Each jaw of a small electric gripper is pushed by a pinion through a toothed bar; design that bar. Datum: the pinion's axis, with the jaw closed and its middle at x = 0.

- Pinion: 12 teeth, module 0.5, 20°, shift +0.3, 5.4 mm wide, roots at 5.05 mm diameter. A tooth points at the bar at x = 0.
- The jaw then moves up to 10.2 mm towards +x only.
- Jaw: 28 mm long, with a groove 6.15 mm wide whose floor is 5.8 mm from the axis. In the floor are an M2 thread at x = 7 and a 2 mm dowel at x = 11.5.
- A fixed rib stands 2.25 mm from the axis, so nothing may protrude towards it.
- Force: 35 N, or 70 N if one jaw touches first. Mesh depth within 0.02 mm, as nothing can be adjusted. Greased.
- Two in each gripper, 2,000 a year.

The jaw moves only outward, so the pinion works only on the half towards -x. Eleven tooth gaps, centred from x = -12.6 to +3.1, cover the travel with some to spare at each end. The plain half is free for screw and dowel.

The tips stand 2.65 mm from the axis. That leaves 0.125 mm to the pinion's roots and 0.4 mm to the rib. The back rests on the groove's floor, so it is ground: the distance from back to the teeth's reference line, 0.5 mm below the tips, sets the mesh. It is 2.65 mm, measured over a pin laid in a tooth gap, as the tips touch nothing. Behind the tooth roots 2 mm of steel remain.

The bar is 6 mm wide, to cover the pinion's 5.4 mm. The M2 head sinks into a counterbore 2.2 mm deep, just below the tips, with about 0.95 mm of steel under it. The dowel takes the push: 70 N over 3.1 mm² is 22 MPa.

The section is milled in 16MnCr5 and drilled, then the teeth are cut and case-hardened. Hardening warps the bar, teeth and all, so the back is ground after it, and the teeth last, from the back.

The model, in build123d:

```python
"""Rack."""

from math import pi, radians, tan
from build123d import *

CLEAR = {2: 2.4, 2.5: 2.9}
COUNTERBORE = {2: 4.4, 2.5: 5.2}  # a head has more play than its shank
SEAT_DEPTH = {2: 2.3}
DOWEL_HOLE = 2.02
MODULE, PRESSURE, BACKLASH = 0.5, 20, 0.04
PINION_TEETH = 12
PINION_SHIFT = 0.3
PINION_R = MODULE * PINION_TEETH / 2
JAW_L = 28
RACK_W = 6
RACK_BACK = 5.8
RACK_SCREW_X = 7
RACK_DOWEL_X = 11.5
RACK_SCREW_SEAT = 2.2
RACK_LINE, RACK_GAPS = PINION_R + PINION_SHIFT * MODULE, range(-8, 3)
RACK_TIP = RACK_LINE - MODULE
HANGING = (Align.CENTER, Align.CENTER, Align.MAX)


def bored(places, d, depth, lead=0):
    with Locations(*places):
        Cylinder(d / 2, depth, align=HANGING, mode=Mode.SUBTRACT)
        if lead:
            Cone(d / 2, d / 2 + lead, lead, align=HANGING, mode=Mode.SUBTRACT)


def counterbored(places, d, depth, seat=None):
    bored(places, CLEAR[d], depth)
    bored(places, COUNTERBORE[d], seat or SEAT_DEPTH[d])


half, slope = pi * MODULE / 4 + BACKLASH / 2, tan(radians(PRESSURE))
wide, narrow = half + MODULE * slope, half - 1.25 * MODULE * slope
with BuildPart() as rack:
    with Locations((0, RACK_TIP)):
        Box(JAW_L, RACK_BACK - RACK_TIP, RACK_W, align=(Align.CENTER, Align.MIN, Align.CENTER))
    with BuildSketch():
        with Locations(*[(k * pi * MODULE, RACK_LINE) for k in RACK_GAPS]):
            Polygon((-wide, -MODULE), (wide, -MODULE), (narrow, 1.25 * MODULE), (-narrow, 1.25 * MODULE), align=None)
    extrude(amount=RACK_W, both=True, mode=Mode.SUBTRACT)
    face = Plane.XZ.offset(-RACK_TIP)
    counterbored([face * Pos(RACK_SCREW_X, 0)], 2, RACK_BACK, RACK_SCREW_SEAT)
    bored([face * Pos(RACK_DOWEL_X, 0)], DOWEL_HOLE, RACK_BACK)

result = rack.part
```
